The wheels of our wooden toy need a soft tyre that a child can pull on, with no glue.

Datum: the wheel's inner edge, z outward.
- The rigid hub has a barrel from z = 0 to 5.2. It is 22.6 mm across from z = 1.2 to 4.0, and slightly less toward both ends.
- From z = 5.2 to 6.5 the hub steps down to a face 19.6 mm across, which stays visible.
- The rolling diameter is 26 mm, because the toy's gearing counts on it.

Each wheel carries about 0.3 N, and a driven one pushes with about 0.1 N on smooth tables and floors. The tyre must not creep off the hub toward the inner side. It should look like a treaded tyre. Four per toy make 200,000 a year.

Grip on the hub comes from stretch. The bore is 22.1 mm on a 22.6 mm barrel, about 2 percent, which a child can manage and which needs no glue. TPE stretches that far, grips a smooth table and can be injection moulded at this volume.

Beyond z = 5.2 a lip reaches in to 19.8 mm. It bears on the end of the barrel, so the tyre cannot creep inward, and it clears the visible face by 0.1 mm all round. The lip also brings the tyre to the hub's full width of 6.5 mm.

The tyre swells as it stretches onto the barrel. Moulded 26 mm across, it would reach √(26² + 22.6² − 22.1²) = 26.4 mm, which is 0.4 mm over the rolling diameter that the gearing counts on. So the outside is moulded at 25.6 mm, and on the hub the tyre rolls at √(25.6² + 22.6² − 22.1²) = 26.0 mm. As moulded, the wall on the seat is 1.75 mm. A 0.3 mm chamfer at the bore's inner edge helps the tyre onto the barrel.

The tread is for looks at these loads: two fine grooves round the middle and 48 small cuts on each shoulder, all 0.2 mm deep. The mould parts round the middle of the tread, and the soft tyre strips out of grooves this shallow.

The model, in FreeCAD:

```python
"""Tyre."""

import math

import FreeCAD as App
import Part
from FreeCAD import Vector

LEAD_IN = 0.3
TYRE_D = 25.6  # outside as moulded; stretched onto the barrel, it rolls at 26
WHEEL_W = 6.5
SHOULDER_R = 1.3
TREAD = (48, 0.4, 0.2)  # sipes on each shoulder, their width, their depth
SIPE_L = 2
BARREL_D = 22.6
BARREL_L = 5.2
FACE_D = 19.6
TYRE_TIGHT = 0.5
LIP_PLAY = 0.2  # between the tyre's lip and the hub's face

outer, seat, lip = TYRE_D / 2, (BARREL_D - TYRE_TIGHT) / 2, (FACE_D + LIP_PLAY) / 2
sipes, width, depth = TREAD

section = []
start = Vector(outer, 0, 0)
for z in (WHEEL_W / 2 - WHEEL_W / 10, WHEEL_W / 2 + WHEEL_W / 10):  # two grooves round the tread
    low, high = Vector(outer, 0, z - depth), Vector(outer, 0, z + depth)
    section.append(Part.makeLine(start, low))
    section.append(Part.Arc(low, Vector(outer - depth, 0, z), high).toShape())
    start = high

shoulder_low = Vector(outer, 0, WHEEL_W - SHOULDER_R)
shoulder_top = Vector(outer - SHOULDER_R, 0, WHEEL_W)
inset = SHOULDER_R * (1 - math.sqrt(0.5))
section.append(Part.makeLine(start, shoulder_low))
section.append(Part.Arc(shoulder_low, Vector(outer - inset, 0, WHEEL_W - inset), shoulder_top).toShape())

section += Part.makePolygon([
    shoulder_top,
    Vector(lip, 0, WHEEL_W),
    Vector(lip, 0, BARREL_L),
    Vector(seat, 0, BARREL_L),
    Vector(seat, 0, LEAD_IN),
    Vector(seat + LEAD_IN, 0, 0),
    Vector(outer, 0, 0),
]).Edges
tyre = Part.Face(Part.Wire(section)).revolve(Vector(0, 0, 0), Vector(0, 0, 1), 360)

cutters = []
for z in (0, WHEEL_W - SIPE_L):
    sipe = Part.makeBox(2 * depth, width, SIPE_L, Vector(outer - depth, -width / 2, z))
    for i in range(sipes):
        cutters.append(sipe.rotated(Vector(0, 0, 0), Vector(0, 0, 1), (180 + 360 * i) / sipes))

result = tyre.cut(cutters)
Part.show(result)
```
